- Lets an operator turn a motor shaft by hand while the power is off.
- Sits on the motor's rear shaft: 8 mm in diameter, 17 mm clear of the housing, with a flat 0.5 mm deep along its outer 14 mm.
- The motor is 57 mm square, and the knob shouldn't stand out beyond its sides.
- Torque by hand: up to 0.2 N m.
- It turns with the motor in service, so nothing may catch a sleeve or cable.
- Eighty a year.

A 30 mm diameter asks for 0.2 / 0.015 = 13 N at the rim, which two fingers manage, and it stays well inside the motor's outline.

The knob is turned from 6061 bar, 18 mm long, and its 8 mm bore is reamed right through in the same chucking. Set 3 mm off the housing, it still grips 14 mm of shaft.

One M4 thread, 8 mm from the inner end, takes a set screw onto the flat. With 11 mm of wall, a 10 mm screw disappears below the rim. That, and 1 mm chamfers at both ends, leaves nothing to catch.

The model, in OpenSCAD:

```openscad
// Knob.

$fn = 96;
eps = 0.01;

LEAD_IN = 0.4;
NEMA23_SHAFT = 8;
KNOB_D = 30;
KNOB_LENGTH = 18;
KNOB_SCREW = 8;      // height of the set screw
KNOB_EDGE = 1;
SCREW_M = 4;

// Chamfered at both ends, with a reamed bore that has a lead-in at the top.
module turned(d, length, bore, edge) {
    rotate_extrude()
        polygon([
            [bore / 2, 0],
            [d / 2 - edge, 0],
            [d / 2, edge],
            [d / 2, length - edge],
            [d / 2 - edge, length],
            [bore / 2 + LEAD_IN, length],
            [bore / 2, length - LEAD_IN]
        ]);
}

// Set screw hole, from the +Y side into the bore.
module tapped(m, depth) {
    translate([0, KNOB_D / 2 - depth, KNOB_SCREW])
        rotate([-90, 0, 0])
            cylinder(d = m, h = depth + eps);
}

difference() {
    turned(KNOB_D, KNOB_LENGTH, bore = NEMA23_SHAFT, edge = KNOB_EDGE);
    tapped(SCREW_M, (KNOB_D - NEMA23_SHAFT) / 2 + 1);
}
```
